A cell's negative post is copper inside the case, but its terminal block is aluminium. This part continues the post from the copper up into the block, and holds the block for good.

Take the top of the copper as datum, up positive:
- copper shank: 10 mm across;
- plastic tray round the post: bore 10.2 mm;
- block: underside to be held at 1.15 mm, top at 3.65 mm; its 7 mm hole opens at 90° to 9.8 mm at the top;
- busbar: lies flat across the block's top, so nothing may reach it.

The block's height sets the squeeze of a rubber seal below, so it must land on metal and not on plastic. The seal's springback pulls steadily on the joint. Current is 66 A, with 180 A for 10 s. Yearly need: 3,000,000.

The block has to stop at an exact height and then be locked, so this part is a stepped rivet. Aluminium 1050-H14 is soft enough to upset and welds well to an aluminium block.

A slug is friction welded to the copper first and turned afterwards. Shank and shoulder then run true with the copper, and the weld's flash is cut away.

The shank keeps the copper's 10 mm up to a shoulder at 1.15 mm. There it drops to a 7 mm neck, which leaves 40 mm² for the block to land on. The neck's end is upset into the countersink and stops 0.3 mm below the block's top, clear of the busbar. The head overhangs the neck by 28 mm² and is welded round.

The neck is the narrowest section: 66 A / 38.5 mm² = 1.7 A/mm². The head has a shallow dish and a small pit at its centre.

The part in build123d (millimetres):

```python
"""Negative rivet. Z = 0 is the sealing face of the copper's flange; the top of the copper is at z = 2.95."""

from build123d import *

HEIGHT = 102
LID_T = 2
SEAT_DEPTH = 0.4  # keys each tray to the lid
BLOCK_T = 2.5
TRAY_FLOOR = 0.9
SINK_D, HEAD_DROP = 9.8, 0.3  # the rivet head stays under the weld face
DISH_D, DISH_DEPTH, PIT_D, PIT_DEPTH = 6.5, 0.3, 1.4, 0.7
POST_D, NECK_D, FLANGE_D, FLANGE_T = 10, 7, 21, 1.5
COLLAR_H = 0.5
BOSS_H = 0.3
SINK_DEPTH = (SINK_D - NECK_D) / 2
FILM = 0.1
PAD_T = 0.5
LOWER_T = 1.3
LINK_T = 1.2
Z_CAN = PAD_T + FILM
Z_TOP = Z_CAN + HEIGHT
Z_LID = Z_TOP - LID_T
Z_TRAY = Z_TOP - SEAT_DEPTH
Z_BLOCK = Z_TRAY + TRAY_FLOOR
Z_FLANGE = Z_LID - LOWER_T - BOSS_H
SHOULDER = Z_BLOCK - Z_FLANGE  # the block is riveted down on it, which sets the ring's squeeze
BOND = Z_TRAY - COLLAR_H / 2 - Z_FLANGE  # copper meets aluminium in the tray's collar, on the dry side
POST_FOOT = [(0, -FLANGE_T - LINK_T), (POST_D / 2, -FLANGE_T - LINK_T), (POST_D / 2, -FLANGE_T),
             (FLANGE_D / 2, -FLANGE_T), (FLANGE_D / 2, 0), (POST_D / 2, 0)]  # spigot and flange


def make_positive_post():
    """A stepped rivet, as set."""
    face = Z_BLOCK + BLOCK_T - Z_FLANGE
    top = face - HEAD_DROP
    dish = top - DISH_DEPTH
    with BuildPart() as post:
        with BuildSketch(Plane.XZ):
            Polygon(*POST_FOOT, (POST_D / 2, SHOULDER), (NECK_D / 2, SHOULDER), (NECK_D / 2, face - SINK_DEPTH),
                    (SINK_D / 2 - HEAD_DROP, top), (DISH_D / 2, top), (DISH_D / 2 - DISH_DEPTH, dish),
                    (PIT_D / 2, dish), (0, dish - PIT_DEPTH), align=None)
        revolve(axis=Axis.Z)
    return post.part


result = split(make_positive_post(), Plane.XY.offset(BOND), Keep.TOP)
```
